Under a slicer's cast base, this part closes the half that holds the electrics and screens it from the wet carriage, which runs beyond x = 195. With x across and y back from the rim's front left corner, M4 threads lie in the rim's plane at (12, 47), (9, 413), (140, 12) and (140, 451), and the 21 mm necks of two feet at (11, 11) and (11, 449). The deck's underside is 54 mm above the rim; behind y = 310 a motor tower leaves more height. In there the motor reaches x = 181, and two lugs of its mount cross x = 185 at y = 318 to 334 and 426 to 442, 75 mm above the rim. The part also holds a capacitor by its M8 stud, lying along x at y = 130, 26 mm above the rim, and an upright breaker with a 10 mm neck at (26, 245). A fan-cooled 250 W motor above (90, 375) needs air, while a relay at (70, 200) must stay dry. Yearly need: 1,500.

One bent sheet can be both floor and splash wall. I use 1 mm stainless 304, laser cut, with a single 90° bend that puts the wall's outer face at x = 185, 10 mm clear of the carriage.

The wall stands 51 mm above the rim under the deck, which leaves 3 mm, and steps up to as much as 116 mm inside the tower. The capacitor's stud goes through an 8.5 mm hole in this wall, the breaker's neck through a 10.4 mm hole in the floor.

Eighteen slots of 48 x 4 mm under the motor give about 34 cm² of vent. They all lie behind y = 315, so none opens under relay, breaker or capacitor. Two corners are notched 2.5 mm clear of the feet's necks. The feet are wider below, so they go on after the cover and come off before it.

The part in FreeCAD (millimetres):

```python
"""Bottom cover. x and y run from the rim's front left corner; z = 0 is the sheet's underside, 1 mm below the rim."""

import FreeCAD as App
import Part
from FreeCAD import Vector
from math import radians

KNIFE_AT = (180, 380, 273)
WIDTH = 350
DEPTH = 460
RIM = 36
FOOT_IN = 11
FEET = [(x, y) for x in (FOOT_IN, WIDTH - FOOT_IN) for y in (FOOT_IN, DEPTH - FOOT_IN)]
COVER_SCREWS = [(12, 47), (9, DEPTH - 47), (140, 12), (140, DEPTH - 9)]
COVER_T, COVER_X, COVER_STEPS = 1, 185, [(11, 51), (310, 68), (338, 116), (422, 68)]  # from that y on, so high: the bottom cover's flange walls off the electrics
CAPACITOR_AT = (130, 62)
BREAKER_AT = (26, 245)


def slot(x, y, length, width, t):
    r = width / 2
    s = length / 2 - r
    a, b = Vector(x - s, y - r, 0), Vector(x + s, y - r, 0)
    c, d = Vector(x + s, y + r, 0), Vector(x - s, y + r, 0)
    wire = Part.Wire([
        Part.LineSegment(a, b).toShape(),
        Part.Arc(b, Vector(x + s + r, y, 0), c).toShape(),
        Part.LineSegment(c, d).toShape(),
        Part.Arc(d, Vector(x - s - r, y, 0), a).toShape(),
    ])
    return Part.Face(wire).extrude(Vector(0, 0, t))


def bottom_cover_flat(t):
    bend, ends = COVER_X - 1, [y for y, _ in COVER_STEPS[1:]] + [DEPTH - 11]
    flange = [(bend + high, y) for (start, high), end in zip(COVER_STEPS, ends) for y in (start, end)]
    outline = [(3, 3), (bend - 5, 3), (bend - 5, 11), *flange, (bend - 5, DEPTH - 11), (bend - 5, DEPTH - 3), (3, DEPTH - 3)]
    wire = Part.makePolygon([Vector(x, y, 0) for x, y in outline + outline[:1]])
    sheet = Part.Face(wire).extrude(Vector(0, 0, t))
    sheet = sheet.cut([Part.makeBox(26, 26, t, Vector(x - 13, y - 13, 0)) for x, y in FEET[:2]])
    sheet = sheet.makeFillet(2, [e for e in sheet.Edges if e.BoundBox.ZLength > t / 2])

    holes = [Part.makeCylinder(2.5, t, Vector(x, y, 0)) for x, y in COVER_SCREWS]
    holes.append(Part.makeCylinder(4.25, t, Vector(bend + CAPACITOR_AT[1] - RIM, CAPACITOR_AT[0], 0)))
    holes.append(Part.makeCylinder(5.2, t, Vector(*BREAKER_AT, 0)))
    holes += [slot(90 + x, KNIFE_AT[1] - 5 + 14 * i, 48, 4, t) for x in (-30, 30) for i in range(-4, 5)]  # motor vents
    return sheet.cut(holes)


t = COVER_T
line = COVER_X - 1
angle = 90

zone = radians(angle) * 1.38 * t
start = line - zone / 2
axis_at, axis = Vector(start, 0, 2 * t), Vector(0, -1, 0)
sheet = bottom_cover_flat(t)
fixed = sheet.common(Part.makeBox(start, DEPTH, t))
flanges = (
    sheet.common(Part.makeBox(WIDTH, DEPTH, t, Vector(start + zone, 0, 0)))
    .translated(Vector(-zone, 0, 0))
    .rotated(axis_at, axis, angle)
)
section = Part.makePolygon([
    Vector(start, 11, 0),
    Vector(start, DEPTH - 11, 0),
    Vector(start, DEPTH - 11, t),
    Vector(start, 11, t),
    Vector(start, 11, 0),
])
bend = Part.Face(section).revolve(axis_at, axis, angle)

result = fixed.fuse([bend, flanges]).removeSplitter()
Part.show(result)
```
